We need the hinge pin for the sprung ankle of a walking exoskeleton, 100 a year. It carries a 12 mm thick lever in a fork 14.2 mm wide, and the lever turns on it in two dry composite bushes of 10 mm bore, 6.9 mm long each with a 1 mm flange that stands outside the lever. From the fork's middle, a bore of 9.98 mm runs through the inboard cheek, which ends 24 mm away, and ends in the outboard one, 17.5 mm from the middle; a 4 mm hole leads on from there for knocking the pin out. The pin goes in from inboard, through the bushes, and must then stay put. At every step a stop 22 mm from the hinge takes up to 100 N·m, which loads the pin with 4.5 kN. Sweat and damp floors reach it, and the bushes get no grease.

Dry bushes want a hard, smooth, rustproof shaft. I turn the pin from 420 stainless, harden it to 52 HRC and grind it. No coating is needed.

The fit is the difficulty: a pin pressed tight along its length would spoil the bushes on its way through. So most of it, 24 mm from the nose, is a 9.98 mm journal that slides through them. Only the last 9 mm are ground to 10.01 mm, and they press into the inboard cheek's 9.98 mm bore by 0.03 mm. A 2 mm relief between the two lets the wheel run out and leads the tight end in. The nose is tapered over 0.8 mm to find the bushes.

At 35 mm long, the pin bridges the fork with about 10 mm in each cheek. In double shear, taken at the relief's 66 mm², 4500 / (2 × 66) gives 34 MPa. Bending asks more: the middles of the pin's two seats lie 25.5 mm apart and the load spreads over 11.8 mm, so 4500 / 4 × (25.5 - 11.8 / 2) gives 22,050 N·mm, or 226 MPa on the journal's 97.6 mm³. That is under a fifth of the yield strength at 52 HRC, some 1400 MPa. The bushes, with 5.9 mm each inside the lever, see 4500 / (10 × 11.8) = 38 MPa.

The part in build123d (millimetres):

```python
"""Ankle pin. Z runs inboard from the nose, which stands 17 mm outboard of the fork's middle."""

import math
from functools import cache
from build123d import *

LEAD_IN = 0.4
PIVOT_D = 10
PIVOT_L = 35
PIVOT_JOURNAL_D = PIVOT_D - 0.02
PIVOT_LAND_D, PIVOT_LAND_L, PIVOT_RELIEF, PIVOT_NOSE = PIVOT_D + 0.01, 9, 2, 0.8  # the pin is m6 only in the inboard cheek, so its press fit never passes the bushes


def trace(points, closed=False):
    """Lines through (x, y) or (x, y, radius), with an arc at each corner that has a radius."""
    at, ends, arcs = [Vector(*p[:2]) for p in points], [], []
    for k, p in enumerate(points):
        if len(p) < 3:
            ends.append((at[k], at[k]))
            arcs.append([])
            continue
        back, on = (at[k - 1] - at[k]).normalized(), (at[(k + 1) % len(at)] - at[k]).normalized()
        reach = p[2] / math.tan(math.radians(back.get_angle(on)) / 2)
        ends.append((at[k] + back * reach, at[k] + on * reach))
        arcs.append([Edge.make_tangent_arc(ends[k][0], -back, ends[k][1])])
    return [e for k in range(0 if closed else 1, len(at)) for e in (Edge.make_line(ends[k - 1][1], ends[k][0]), *arcs[k])]


def outline(points):
    face = Face(Wire(trace(points, closed=True)))
    return face if face.normal_at().Z > 0 else -face


def spin(points, mode=Mode.ADD):
    """Revolves a half section of (radius, z) about Z."""
    revolve(Plane.XZ * outline(points), Axis.Z, mode=mode)


PIVOT_JOURNAL_END, PIVOT_LAND_START, PIVOT_ROOT_R = PIVOT_L - PIVOT_LAND_L - PIVOT_RELIEF, PIVOT_L - PIVOT_LAND_L, PIVOT_JOURNAL_D / 2 - LEAD_IN
PIVOT_SECTION = [(PIVOT_ROOT_R, 0), (PIVOT_JOURNAL_D / 2, PIVOT_NOSE), (PIVOT_JOURNAL_D / 2, PIVOT_JOURNAL_END),
                 (PIVOT_ROOT_R, PIVOT_JOURNAL_END + PIVOT_NOSE), (PIVOT_ROOT_R, PIVOT_LAND_START - PIVOT_NOSE),  # the relief, whose flank leads the land in
                 (PIVOT_LAND_D / 2, PIVOT_LAND_START), (PIVOT_LAND_D / 2, PIVOT_L - LEAD_IN), (PIVOT_LAND_D / 2 - LEAD_IN, PIVOT_L)]


@cache
def make_ankle_pin():
    with BuildPart() as pin:
        spin([(0, 0), *PIVOT_SECTION, (0, PIVOT_L)])
    return pin.part


result = make_ankle_pin()
```
